- Joins the bumper's cross beam to the low frame of a 200 kg patrol robot, along the robot's centre plane.
- Datum: the beam's front face. The beam is 40 mm deep fore and aft, and its top carries this part from 0 to 40.
- A 40 mm square post stands on this part, centred 64 mm back.
- The rear end meets the front face of a 40 mm square cross tube, 294 mm back and level with this part.
- Two gearboxes leave 84 mm between them, 221 mm back.
- Worst load: 7.7 kN straight back when the robot hits a wall, up to 150 mm off centre and 28 mm below the cross tube's middle.
- Outdoors, under the body. The beam, the post and the cross tube are mild steel.
- 150 a year.

The off-centre hit decides this part. It puts 7.7 kN × 150 mm = 1,155 N m of sideways bending into the whole length.

A 40 mm square tube matches the post and the cross tube, so every joint is a square-cut butt or a flat face to weld. It leaves 22 mm to the gearbox on each side. With 5 mm walls its section modulus is about 6,750 mm³, so the bending stress is 171 MPa. The low line of the hit adds 32 and the direct thrust 12, which makes about 215 at the worst corner, under the 235 yield of S235. Walls of 2 mm would see 328 from the sideways bending alone.

The tube is sawn to 294 mm with square ends and has no holes, so nothing weakens it between the welds.

The model, in FreeCAD:

```python
"""Spine."""

import FreeCAD as App
import Part
from FreeCAD import Vector

TUBE, HEAVY_WALL = 40, 5
BEAM_Y = -384  # the front beam carries the bumper
BAY_Y = (-90, 170)  # cross tubes round the battery
SPINE_Y = (BEAM_Y - TUBE / 2, BAY_Y[0] - TUBE / 2)


def rounded_bar(side, radius, length):
    """Square bar along z, centred, with rounded long edges."""
    bar = Part.makeBox(side, side, length, Vector(-side / 2, -side / 2, -length / 2))
    long_edges = [e for e in bar.Edges if e.BoundBox.ZLength > length / 2]
    return bar.makeFillet(radius, long_edges)


def box_tube(side, wall, length):
    """Square tube along z, centred."""
    outer = rounded_bar(side, wall + 1, length)
    inner = rounded_bar(side - 2 * wall, 1, length)
    return outer.cut(inner)


def make_spine():
    return box_tube(TUBE, HEAVY_WALL, SPINE_Y[1] - SPINE_Y[0])


result = make_spine()
Part.show(result)
```
